This bush lets a pool robot's wheel turn on its fixed axle. The axle is stainless steel, 8 mm across.

Take z = 0 at the wheel's inner face, positive outward. The hub's bore narrows outward by 0.6° per side, on a taper that would measure 12.0 mm at z 0. It starts at z 2, since a 2 mm disc with a 12.3 mm hole forms the inner face, and ends at z 22 in a flat ledge. On the inner side a fixed boss face stands at z −2. On the outer side the underside of the axle's 13 mm head stands at z 22.6. Beyond the head a soft cap plugs the hub. The wheel must not come off when it is pulled outward or pushed inward, and it needs about 0.5 mm of end play.

It runs at 46 rpm under 3 N in chlorinated water with fine grit, with no grease and no seal. On land it may see 45 N at rest. Yearly need: 200,000.

Acetal slides on stainless steel with only water between them and hardly swells, so it suits an unsealed bearing. Chlorine slowly attacks it, and copolymer stands that better than homopolymer, so the grade must be a copolymer. It is injection moulded.

The outside follows the hub's taper with 0.08 mm of interference on diameter, so the bush turns with the wheel. A press fit in plastic relaxes, so it isn't trusted with end loads. A 16 mm flange, 1.7 mm thick, lies behind the wheel's inner face, and the axle's head overlaps the hub's ledge. Between them the wheel is shut in.

The length is 24.0 mm, from z −1.7 to 22.3. Between boss and head there are 24.6 mm, which leaves 0.6 mm of end play. The bush stands 0.3 mm proud of the ledge, so acetal and not the wheel rubs on the head.

Two core pins meet at z 11, where the bore is 8.35 mm; it opens 0.6 to 0.7° per side toward both ends. The 0.35 mm of play is meant to let grit wash through, but the hub's cap shuts the outer end, so grit can leave only past the boss. The cap needs a 3 mm hole through its middle before it is made.

CAD program (CadQuery, mm):

```python
"""Wheel bush."""

from math import radians, tan
import cadquery as cq

LEAST_DRAFT = 0.6
AXLE_D = 8
HUB_SEAT = 22
BUSH_D, BUSH_FLANGE_D, BUSH_FLANGE, BUSH_WAIST, BUSH_PLAY, END_PLAY = 12, 16, 1.7, 11, 0.35, 0.3


def lean(height, angle):
    return height * tan(radians(angle))


def bush_seat(z, tight=0.0):
    """A point of the taper on which the bush is pressed into the wheel."""
    return BUSH_D / 2 + tight - lean(z, LEAST_DRAFT), z


bore, end = (AXLE_D + BUSH_PLAY) / 2, HUB_SEAT + END_PLAY
mouth_r = bore + lean(end + BUSH_FLANGE - BUSH_WAIST, LEAST_DRAFT)
bush = (
    cq.Workplane("XZ")
    .polyline([
        (mouth_r, -BUSH_FLANGE), (BUSH_FLANGE_D / 2, -BUSH_FLANGE), (BUSH_FLANGE_D / 2, 0),
        bush_seat(0, 0.04), bush_seat(end - 0.6, 0.04), bush_seat(end, -0.3),
        (mouth_r + 0.3, end), (mouth_r, end - 0.3), (bore, BUSH_WAIST),
    ])
    .close()
    .revolve(360, (0, 0, 0), (0, 1, 0))
)

result = bush
```
